A safety switch that stops the blast when the door opens has to be fixed on the roof of a wet blast cabinet, and this part is its seat; 40 a year. The roof is 3 mm stainless steel sheet, grade 304, that must not be pierced, because the chamber under it is full of mist. The switch weighs 60 g and measures 88 x 25 x 13 mm with 4 mm corners; it has two 4.5 mm holes 68 mm apart along its length, recessed 2 mm for the screw heads, and it is centred 12.5 mm in from the roof's right edge and 365 mm behind the cabinet's front, with its length running front to back, while the door's magnet comes to rest 5 mm outside that edge.

Screws for the switch need thread, and the roof can't give it without a hole into the chamber. A separate plate, welded on, supplies the thread above the sheet. It is 304, which welds readily to a roof of the same steel and stands the damp.

Thickness is the size that matters. The screws clamp 13 − 2 = 11 mm of switch, so an M4 x 16 screw reaches 5 mm into the pad. At 6 mm thick the pad holds all of that and leaves 1 mm before the roof. A 4 mm pad would let the same screw bottom on the sheet before it clamped the switch.

In plan the pad repeats the switch, 88 x 25 mm with 4 mm corners. The switch is supported all over, and nothing reaches past the roof's edge toward the magnet. Two M4 threads, 68 mm apart, go right through, so they can be tapped before welding. The blank is laser-cut.

The part in FreeCAD (millimetres):

```python
"""Switch pad. The origin is the middle of its top face, on which the switch sits; x points to the roof's right edge, y to the rear, and the roof lies at z = -6."""

import FreeCAD as App
import Part
from FreeCAD import Vector

M4 = (4, 0.7)
SENSOR_L = 88
SENSOR_W = 25
SENSOR_HOLES = 68
SENSOR_PAD = 6
SENSOR_SCREWS = [(0, side * SENSOR_HOLES / 2) for side in (-1, 1)]

seat = Part.makeBox(SENSOR_W, SENSOR_L, SENSOR_PAD, Vector(-SENSOR_W / 2, -SENSOR_L / 2, -SENSOR_PAD))
seat = seat.makeFillet(4, [e for e in seat.Edges if e.BoundBox.ZLength > SENSOR_PAD / 2])
for x, y in SENSOR_SCREWS:
    seat = seat.cut(Part.makeCylinder(M4[0] / 2, SENSOR_PAD + 2, Vector(x, y, -SENSOR_PAD - 1)))

result = seat
Part.show(result)
```
